This end shield mounts a servo motor on its machine and holds the front bearing. Distances run rearward from the mounting face; x and y are as seen from the rear, x to the right and y up. The machine takes a 60 mm square flange, a pilot 50 h7 x 3 and four 5.5 mm holes on a 70 mm circle. A bearing of 35 x 11 lies from 6 to 17 mm; a clamp ring 47 mm across and 3 thick follows it, pulled by three M2 screws on a 42 mm circle and kept in line by a 2 mm dowel midway between two of them. A seal carrier, 46.6 mm across with a 30.47 mm spigot, seats at 3.5 mm in flange sealant; the M2 screws pass through it from the front and hold it too. The frame joins at 13 mm with a 53 mm bore, a 1.5 mm O-ring, a 2 mm dowel at (27.4, -11.3), and four M3 screws at (25.5, 16), repeated every 90°, that reach forward to 5 mm. Loads are 264 N radial, 108 N axial and 3.8 N m. Splash must stay out. Yearly need: 30,000.

So many steps and pockets at this volume call for a die casting in A380. The faces that must run true are turned: face and pilot from the front, spigot and bearing seat from the rear.

The flange is 5 mm thick. Behind it the corners are cut back so that the mounting screws can be reached.

The 35 mm seat ends at 16.75 mm, so the bearing stands 0.25 mm proud and the clamp ring presses on it, never on the shield. A 47.2 mm seat guides that ring. In front, a shoulder with a 30.5 mm opening takes the forward axial load.

Pockets round the bearing leave a housing wall of about 2 mm, with a rib at each M2 screw and at the dowel. Cored holes thin the heavy corners, which would otherwise shrink porous.

The M3 threads are blind, with over 2 mm of metal left ahead of them, so no water follows the screws. The M2 holes run right through, into the 0.25 mm gap ahead of the clamp ring; the sealant under the seal carrier must close the joint round them, and the screws need sealant under their heads too, or water follows their shanks. The O-ring groove is 1.2 mm deep and squeezes the cord 20%.

The model, in CadQuery:

```python
"""Front shield."""

from math import cos, radians, sin, tan
import cadquery as cq

DRAFT, CORE_DRAFT, CAST_R = 1, 2, 0.6
STOCK = 0.5  # on cast faces that are machined
LEAD_IN = 0.5
HALF, FLANGE_T, FLANGE_R = 30, 5, 4.5
MOUNT_PCD, MOUNT_D = 70, 5.5
PILOT_D, PILOT_H = 49.99, 3
RECESS_D, RECESS_Y = 47.5, 2
SEAL_COVER_T = 1.5
FLOOR_Y = RECESS_Y + SEAL_COVER_T
ARM, EDGE_R, ROOT_R, SEAM = 20, 1.5, 4.5, 0.5
FRAME_Y = 13
CORNER_X, CORNER_Y = 25.5, 16  # the M3 tie screws stand in one pinwheel, the thickest cores (COVER_HOLES) in its mirror image
TIE_THREAD = 9
TIE_DRILL = 10.2
LOBE_PIN_D, SIDE_PIN_D, TIE_PIN_D, PIN_DEPTH, SIDE_PIN_AT = 4.5, 3, 2.5, 7.5, (26.7, 11.3)  # cores in the front shield's corners
FRONT_BORE_D = 53
FRONT_SPIGOT_L = 7
SPIGOT_PLAY = 0.03
DOWEL_D = 2
DOWEL_GRIP = 0.02
DOWEL_AT = (27.4, -11.3)
DOWEL_HOLE_DEPTH = 5.5
LOCATING_D = 2.1
LOCATING_DEPTH = 3.6
GROOVE_AT = 1
GROOVE_W = 2
GROOVE_DEPTH = 1.2
M2_CLEAR = 2.4
FRONT_BEARING, FRONT_BEARING_Y = (15, 35, 11, 21.4, 6), 6  # 6202, the fixed one
RELIEF_D, HOUSING_D, POCKET_Y = 30.5, 40, 6.5
RETAINER_D = 47
RETAINER_GAP = 0.25
RETAINER_Y = FRONT_BEARING_Y + FRONT_BEARING[2]
RETAINER_PCD = 42
RETAINER_SCREWS = 3
RETAINER_SEAT_D, RETAINER_DOWEL_ANGLE = RETAINER_D + 0.2, 60  # seat and dowel keep it in line while its screws are out
RIB_W = 7


def slope(length, angle):
    return length * tan(radians(angle))


def turned(point, angle):
    x, y = point
    return x * cos(radians(angle)) - y * sin(radians(angle)), x * sin(radians(angle)) + y * cos(radians(angle))


def pattern(point, count):
    """The point, repeated evenly round the axis."""
    return [turned(point, 360 * k / count) for k in range(count)]


MOUNT_HOLES = pattern(turned((MOUNT_PCD / 2, 0), 45), 4)
TIE_HOLES = pattern((CORNER_X, CORNER_Y), 4)
COVER_HOLES = pattern((-CORNER_X, CORNER_Y), 4)
SIDE_PINS = pattern(SIDE_PIN_AT, 4) + pattern((SIDE_PIN_AT[0], -SIDE_PIN_AT[1]), 4)[1:]  # the dowel takes the eighth place
RETAINER_HOLES = pattern((RETAINER_PCD / 2, 0), RETAINER_SCREWS)
RETAINER_DOWEL_AT = turned((RETAINER_PCD / 2, 0), RETAINER_DOWEL_ANGLE)


def level(z):
    """A workplane across the axis at height z."""
    return cq.Workplane("XY", origin=(0, 0, z))


def revolved(corners):
    """Half a section through the axis, as (radius, z), revolved."""
    return cq.Workplane("XZ").polyline(corners).close().revolve(360, (0, 0, 0), (0, 1, 0))


def cross(half, arm, edge, root):
    """The body's section."""
    quarter = [(half, arm), (arm, arm), (arm, half)]
    corners = [turned(point, 90 * k) for k in range(4) for point in quarter]
    inner = cq.selectors.BoxSelector((-arm - 1, -arm - 1, -1), (arm + 1, arm + 1, 1))
    return (
        cq.Sketch()
        .polygon([*corners, corners[0]])
        .vertices(">X or <X or >Y or <Y")
        .fillet(edge)
        .reset()
        .vertices(inner)
        .fillet(root)
        .reset()
    )


def tapped_hole(thread, pitch, thread_depth, drill_depth):
    """A blind tapped hole with its drill point; the mouth is at the origin, and it runs to -z."""
    core = (thread - pitch) / 2
    return revolved([(0, 1), (thread / 2, 1), (thread / 2, -thread_depth), (core, -thread_depth), (core, -drill_depth), (0, -drill_depth - slope(core, 20))])


def blind_hole(d, depth):
    """A drilled hole with its point; the mouth is at the origin, and it runs to -z."""
    return revolved([(0, 1), (d / 2, 1), (d / 2, -depth), (0, -depth - slope(d / 2, 20))])


FRONT_FACE = [(PILOT_D / 2 - 0.3, -PILOT_H), (PILOT_D / 2, 0.3 - PILOT_H), (PILOT_D / 2, 0), (1.5 * HALF, 0)]
FRONT_SPIGOT_R = (FRONT_BORE_D - SPIGOT_PLAY) / 2
FRONT_END_Y = FRAME_Y + FRONT_SPIGOT_L
FRONT_SPIGOT = [(FRONT_SPIGOT_R - LEAD_IN, FRONT_END_Y), (FRONT_SPIGOT_R, FRONT_END_Y - LEAD_IN), (FRONT_SPIGOT_R, FRAME_Y), (1.25 * HALF, FRAME_Y)]
FRONT_BORE = [
    (RETAINER_SEAT_D / 2 + 0.3, FRONT_END_Y), (RETAINER_SEAT_D / 2, FRONT_END_Y - 0.3), (RETAINER_SEAT_D / 2, RETAINER_Y - RETAINER_GAP),
    (FRONT_BEARING[1] / 2 + LEAD_IN, RETAINER_Y - RETAINER_GAP), (FRONT_BEARING[1] / 2, RETAINER_Y - RETAINER_GAP - LEAD_IN),
    (FRONT_BEARING[1] / 2, FRONT_BEARING_Y), (RELIEF_D / 2, FRONT_BEARING_Y), (RELIEF_D / 2, FLOOR_Y + 0.3), (RELIEF_D / 2 + 0.3, FLOOR_Y),
]


def outside_of(contour):
    """What the lathe takes off an outside contour that starts at the free end."""
    return revolved([*contour, (contour[-1][0], contour[0][1])])


def inside_of(contour):
    return revolved([*contour, (0, contour[-1][1]), (0, contour[0][1])])


def groove(bore, z):
    floor = bore / 2 - GROOVE_DEPTH
    return revolved([(floor, z), (bore / 2, z), (bore / 2, z + GROOVE_W), (floor, z + GROOVE_W)])


def cored(steps):
    """The cored, drafted hole for bores (diameter, from, to) that open toward +z."""
    return inside_of([point for d, low, high in steps for point in ((d / 2 - 0.3 - slope(high - low, 3), low), (d / 2 - 0.3, high))])


def front_recess():
    """The core that forms the seal cover's recess."""
    return inside_of([(RECESS_D / 2, -PILOT_H - STOCK), (RECESS_D / 2 - 0.3, FLOOR_Y)])


def front_shield_casting():
    """The die parts at the mounting face."""
    top, seat, joint, end = -PILOT_H - STOCK, RETAINER_Y + STOCK, FRAME_Y + STOCK, FRONT_END_Y
    flange = cq.Sketch().rect(2 * HALF, 2 * HALF).vertices().fillet(FLANGE_R).reset()
    casting = level(-STOCK).placeSketch(flange).extrude(FLANGE_T + STOCK, taper=DRAFT)
    body = level(-STOCK).placeSketch(cross(HALF, ARM, EDGE_R, ROOT_R)).extrude(joint + STOCK, taper=DRAFT)
    # the seam beside the frame
    casting = casting.union(body.faces(">Z").edges().chamfer(SEAM + STOCK))
    # pilot and spigot
    casting = casting.union(revolved([(0, top), (PILOT_D / 2 + STOCK, top), (PILOT_D / 2 + STOCK + 0.15, 0), (0, 0)]))
    casting = casting.union(revolved([(0, FRAME_Y), (FRONT_SPIGOT_R + STOCK + 0.15, FRAME_Y), (FRONT_SPIGOT_R + STOCK, end), (0, end)]))
    # recess for the seal cover, and the cored bearing seat
    casting = casting.cut(front_recess())
    casting = casting.cut(cored([(RELIEF_D, FLOOR_Y, FRONT_BEARING_Y + STOCK), (FRONT_BEARING[1], FRONT_BEARING_Y + STOCK, seat), (RETAINER_SEAT_D, seat, end)]))
    # pockets between the bearing housing and the wall, with a rib at each retainer screw and at the dowel
    pockets = (
        cq.Sketch()
        .circle(RETAINER_SEAT_D / 2 - CAST_R)
        .circle(HOUSING_D / 2 - STOCK, mode="s")
        .parray(RETAINER_PCD / 2, 0, 360, RETAINER_SCREWS)
        .rect(RIB_W, RIB_W - 1, mode="s")
        .reset()
        .push([RETAINER_DOWEL_AT])
        .rect(RIB_W, RIB_W - 2, angle=RETAINER_DOWEL_ANGLE, mode="s")
        .reset()
        .vertices()
        .fillet(1.4)
        .reset()
    )
    casting = casting.cut(level(seat).placeSketch(pockets).extrude(POCKET_Y - seat, taper=3).faces("<Z").edges().fillet(CAST_R))
    # the thick corners are cored out, and the tie screws' holes get a lead
    for d, points in ((LOBE_PIN_D, COVER_HOLES), (SIDE_PIN_D, SIDE_PINS), (TIE_PIN_D, TIE_HOLES)):
        casting = casting.cut(level(joint).pushPoints(points).circle(d / 2).extrude(-PIN_DEPTH, taper=CORE_DRAFT))
    return casting


shield = (
    front_shield_casting()
    .cut(outside_of(FRONT_FACE))
    .cut(level(-PILOT_H).circle(PILOT_D).extrude(-2 * STOCK))
    .cut(outside_of(FRONT_SPIGOT))
    .cut(groove(FRONT_BORE_D, FRAME_Y + GROOVE_AT))
    .cut(inside_of(FRONT_BORE))
)
shield = shield.copyWorkplane(level(FRONT_END_Y)).pushPoints(MOUNT_HOLES).hole(MOUNT_D)
shield = shield.copyWorkplane(level(FRONT_END_Y)).pushPoints(RETAINER_HOLES).hole(M2_CLEAR)
for x, y in TIE_HOLES:
    shield = shield.cut(tapped_hole(3, 0.5, TIE_THREAD, TIE_DRILL).translate((x, y, FRAME_Y)))
shield = shield.cut(blind_hole(LOCATING_D, LOCATING_DEPTH).translate((*DOWEL_AT, FRAME_Y)))
shield = shield.cut(blind_hole(DOWEL_D - DOWEL_GRIP, DOWEL_HOLE_DEPTH).translate((*RETAINER_DOWEL_AT, RETAINER_Y - RETAINER_GAP)))

result = shield
```
